On the back of a cabinet door, this case guides a sprung latch slide and carries a lock cam. Datum: the door's back, z negative inward, midway between two 8-32 screws at y = ±45.5. A 1.2 mm plate lies between door and case; 8 mm posts come through it to z = -4 to take the screws.

The slide's body is 16.5 mm wide in x and must travel 5.5 mm, stopped at both ends. Its bolt, 11 mm wide on y = -29.3, passes out at -x to reach x = -21, and its tail moves toward +x. A spring 5.5 mm across and 18 mm long pushes it from the +x side with up to 11 N. The cam has a 14 mm hub at (0, 21.5) and a lobe 6 mm wide, which points to +x when unlocked and turns 90 degrees toward the slide.

A fixed leg stands at x = -17 and ends at z = -9. The bolt hooks behind it, with its near face at z = -9.6; its nose, the last 7 mm, reaches on inward past the case's back to z = -20.5. Another cover stands at z = -35. 4,000 a year.

Guides, stops, a spring seat and a bearing all have to lie true to one another. A zinc die-casting gives them in one piece, with 1.5 mm walls and no machining.

The case is 25.6 x 73.6 mm and reaches 14 mm behind the door, a little more at the bolt's end. That leaves 4 mm to the fixed leg. Its room is about 22 mm wide where the slide is widest, so its walls stop the 16.5 mm body at both ends of the 5.5 mm travel. Gates let the bolt out at one side and its tail at the other, with 0.2 mm of play a side. Two keys on the floor guide the tail and cradle the spring, whose end sits in a shallow recess in the wall.

The cam's hub turns in a 14.3 mm hole in the back, and a small block stops the lobe when unlocked. Hollow ears at both ends take the posts, and bring the screws close to the door. Walls have 1.8 degrees of draft.

CAD program (CadQuery, mm):

```python
"""Latch housing."""

from math import radians, sin, tan
import cadquery as cq

SIDES = (-1, 1)
OVERRUN = 2  # of a cut, past the face that it opens
NO_8_CLEAR = 4.5
FRAME_LEG = 9
LATCH_SCREW_Y = 45.5
LOCK_Y = 21.5
LATCH_PLATE = (35, 128, 1.2)
CASE_W, CASE_L, CASE_D, CASE_R = 25.6, 73.6, 14, 1.2
CASE_STEP, CASE_STEP_Y = 0.4, -12.5
CASE_BEVEL_X, CASE_BEVEL_ANGLE = -9, 15
CASE_WALL, CASE_DRAFT, CASE_INNER_R, SLIDE_PLAY = 1.5, 1.8, 0.5, 0.2
EAR_R, EAR_H, EAR_SLOPE, EAR_WALL = 6.2, 4.5, 27, 2
CASE_RIM, CASE_FLOOR = -LATCH_PLATE[2], CASE_WALL - CASE_D
SLIDE_DECK = CASE_FLOOR + CASE_WALL  # where the slide is widest
CASE_ROOM = CASE_W / 2 - CASE_WALL - (CASE_RIM - SLIDE_DECK) * tan(radians(CASE_DRAFT))
BOLT_Y, BOLT_W = -29.3, 11
BOLT_TIP, BOLT_NOSE = 21, 7
LATCH_TRAVEL = 5.5
BOLT_PLAY = 0.6
SLIDE_GAP = 0.4
BOLT_FACE = -FRAME_LEG - BOLT_PLAY
GUIDE_X, GUIDE_W, GUIDE_H = (0, 8.5), 1.5, 3.6
CAM_D = 14
CAM_PLAY = 0.3
CAM_LOBE = 6
CAM_T = 3
CAM_STOP = 2
SPRING_SEAT = 0.5
SPRING_BOX_W, SEAT_RUN_OUT = 6.6, 1.5
POST_R = 0.4


def block(xs, ys, z, high):
    """A wall, pad or pocket between two x and two y, which rises from z (or hangs, if high is negative) with draft."""
    wide, long, lean = abs(xs[1] - xs[0]), abs(ys[1] - ys[0]), abs(high) * tan(radians(CASE_DRAFT))
    middle = (sum(xs) / 2, sum(ys) / 2, z + high / 2)
    plane = cq.Plane(origin=middle, xDir=(1, 0, 0), normal=(0, -1 if high > 0 else 1, 0))
    return cq.Workplane(plane).wedge(wide, abs(high), long, lean, lean, wide - lean, long - lean)


def rounded_block(xs, ys, z, high, r):
    """A hanging block or pocket with all its edges rounded, but for those of the face that it starts from."""
    return block(xs, ys, z, high).edges("not >Z").fillet(r)


def drafted(plan, z, deep):
    """What hangs from a sketch that lies at z, with draft on its sides."""
    plane = cq.Plane(origin=(0, 0, z), xDir=(1, 0, 0), normal=(0, 0, -1))
    return cq.Workplane(plane).placeSketch(plan).extrude(deep, taper=CASE_DRAFT)


def span(size, middle=0):
    return middle - size / 2, middle + size / 2


def holes(places, z, d, deep):
    """Plain holes, down from these places."""
    return cq.Workplane("XY", origin=(0, 0, z)).pushPoints(places).circle(d / 2).extrude(-deep)


def ear_outline():
    """Both ears, and the case between them."""
    y, tip = CASE_L / 2 - CASE_R, LATCH_SCREW_Y + EAR_R / sin(radians(EAR_SLOPE))
    x = (tip - y) * tan(radians(EAR_SLOPE))
    return (
        cq.Sketch()
        .polygon([(x, -y), (x, y), (0, tip), (-x, y), (-x, -y), (0, -tip), (x, -y)])
        .vertices("<Y or >Y")
        .fillet(EAR_R)
    )


def latch_room():
    """The hollows of the housing: for the slide, with a seat for the spring, and in each ear for one of the 8 mm posts."""
    inner_r = EAR_R - EAR_WALL
    y, tip = CASE_L / 2, LATCH_SCREW_Y + inner_r / sin(radians(EAR_SLOPE))
    x = (tip - y) * tan(radians(EAR_SLOPE))
    ear = (
        cq.Sketch()
        .polygon([(-x, y), (x, y), (0, tip), (-x, y)])
        .vertices(">Y")
        .fillet(inner_r)
        .reset()
        .vertices("<Y")
        .fillet(2 * CASE_INNER_R)
    )
    room = drafted(ear, CASE_RIM, EAR_H - CASE_WALL).edges("<Z").fillet(CASE_INNER_R)
    room = room.mirror("XZ", union=True)
    x = CASE_W / 2 - CASE_WALL
    room = room.union(
        rounded_block(span(2 * x), span(CASE_L - 2 * CASE_WALL), CASE_RIM, CASE_FLOOR - CASE_RIM, CASE_INNER_R)
    )
    # The seat runs on past the bolt, and clears the radii at its root
    seat = (BOLT_Y - SPRING_BOX_W / 2, BOLT_Y + BOLT_W / 2 + SEAT_RUN_OUT)
    return room.union(block(span(2 * (x + SPRING_SEAT)), seat, CASE_RIM, CASE_FLOOR - CASE_RIM))


back = -CASE_D - CASE_STEP
gate = span(BOLT_W + 2 * SLIDE_PLAY + 2 * (SLIDE_DECK - back) * tan(radians(CASE_DRAFT)), BOLT_Y)

housing = rounded_block(span(CASE_W), span(CASE_L), CASE_RIM, -CASE_D - CASE_RIM, CASE_R)
# The back stands a little higher at the bolt's end
housing = housing.union(
    rounded_block(span(CASE_W), (-CASE_L / 2, CASE_STEP_Y), CASE_RIM, back - CASE_RIM, CASE_R)
)
# It is bevelled along the side that faces the fixed leg
housing = housing.cut(
    cq.Workplane("XY", origin=(CASE_BEVEL_X, 0, -CASE_D))
    .transformed(rotate=(0, CASE_BEVEL_ANGLE, 0))
    .rect(CASE_W, CASE_L)
    .extrude(-OVERRUN)
)
housing = housing.union(drafted(ear_outline(), CASE_RIM, EAR_H))
# The inside corners between the ears and the ends of the case
housing = (
    housing.edges("|X")
    .filter(lambda edge: abs(edge.Center().z - (CASE_RIM - EAR_H)) < 0.01)
    .fillet(CASE_INNER_R)
)
housing = housing.cut(latch_room())
# Gates for the bolt's nose and for its tail
housing = housing.cut(
    block((-CASE_W, LATCH_TRAVEL + BOLT_NOSE - BOLT_TIP + SLIDE_GAP), gate, back, CASE_RIM - back)
)
housing = housing.cut(block((CASE_ROOM - CASE_WALL, CASE_W), gate, back, BOLT_FACE + SLIDE_PLAY - back))
# Two keys that guide the bolt's tail and cradle the spring, and the stop for the cam's lobe when unlocked
for y in span(SPRING_BOX_W - 2 * SLIDE_PLAY - GUIDE_W, BOLT_Y):
    housing = housing.union(block(GUIDE_X, span(GUIDE_W, y), CASE_FLOOR, GUIDE_H))
root_ys = span(SPRING_BOX_W, BOLT_Y)
housing = housing.edges(
    cq.selectors.BoxSelector(
        (GUIDE_X[0] - SLIDE_GAP / 2, root_ys[0], CASE_FLOOR - 0.01),
        (GUIDE_X[1] + SLIDE_GAP / 2, root_ys[1], CASE_FLOOR + 0.01),
    )
).fillet(POST_R)
housing = housing.union(
    block(
        (CAM_D / 2 + SLIDE_GAP, CASE_ROOM + CASE_INNER_R),
        span(CAM_STOP, LOCK_Y + (CAM_LOBE + CAM_STOP) / 2),
        CASE_FLOOR,
        CAM_T,
    )
)
housing = housing.cut(holes([(0, LOCK_Y)], CASE_FLOOR, CAM_D + CAM_PLAY, CASE_WALL))
housing = housing.cut(holes([(0, side * LATCH_SCREW_Y) for side in SIDES], CASE_RIM, NO_8_CLEAR, EAR_H))

result = housing
```
